Please draw the ring that sits between a motor's clamping cone and the propeller of a small electric aircraft. When the propeller's nut is tightened, the ring closes the cone on the motor shaft and drives the hub by friction.

Datum is the plane where the hub begins, with x forward. The cone is slit and widens forward at 5° a side. It is 8.0 mm across at x 1 and 10.4 mm at x 14.5. The hub is 14 mm across with a 6.05 mm bore. The motor's turning bell has its face at x 16.5, and the ring must not touch it. The cowl around it has a 45 mm bore.

Peak torque is 0.27 N m and speed up to 11,000 rpm, so balance matters. 3,000 a year.

Everything here is round about one axis, so the ring is turned, which also keeps it in balance. Aluminium 6061-T6 is strong enough: the cone only spreads it lightly.

The bore repeats the cone's 5° and runs from 7.9 mm at the hub to 9.7 mm in front. The ring is 10.5 mm long, which uses 9.5 mm of the cone and leaves 6 mm to the motor's bell.

Against the hub there is a flange 18 mm across and 3 mm thick. It is wider than the 14 mm hub, so the whole rim of the hub is backed. Contact runs from about 3.9 to 7 mm radius. At friction 0.15, 0.27 N m / (0.15 × 5.5 mm) = 330 N of nut pull drives the propeller through this face alone.

Ahead of the flange the ring steps down to 14 mm, which saves weight. With its 0.5 mm chamfer the front edge still has a wall of about 1.6 mm.

CAD program (CadQuery, mm):

```python
"""Drive washer. Its origin lies on the axis at the front edge, and z points aft, so the hub begins at z = 10.5.
COLLET_X and PROP_X count aft from the aircraft's nose."""

import math
import cadquery as cq

COLLET_X = 539
COLLET_D = 10.4
COLLET_TAPER = 5
DRIVER_D, DRIVER_NECK, DRIVER_LENGTH, DRIVER_FLANGE = 18, 14, 10.5, 3
PROP_X = 558
HUB_LENGTH = 9
HUB_X = PROP_X - HUB_LENGTH / 2


def cone_r(z):
    return COLLET_D / 2 - z * math.tan(math.radians(COLLET_TAPER))


seat = HUB_X - DRIVER_LENGTH - COLLET_X
washer = (
    cq.Workplane("XZ")
    .polyline([
        (cone_r(seat), 0),
        (DRIVER_NECK / 2 - 0.5, 0),
        (DRIVER_NECK / 2, 0.5),
        (DRIVER_NECK / 2, DRIVER_LENGTH - DRIVER_FLANGE),
        (DRIVER_D / 2, DRIVER_LENGTH - DRIVER_FLANGE),
        (DRIVER_D / 2, DRIVER_LENGTH),
        (cone_r(seat + DRIVER_LENGTH), DRIVER_LENGTH),
    ])
    .close()
    .revolve(360, (0, 0, 0), (0, 1, 0))
)

result = washer
```
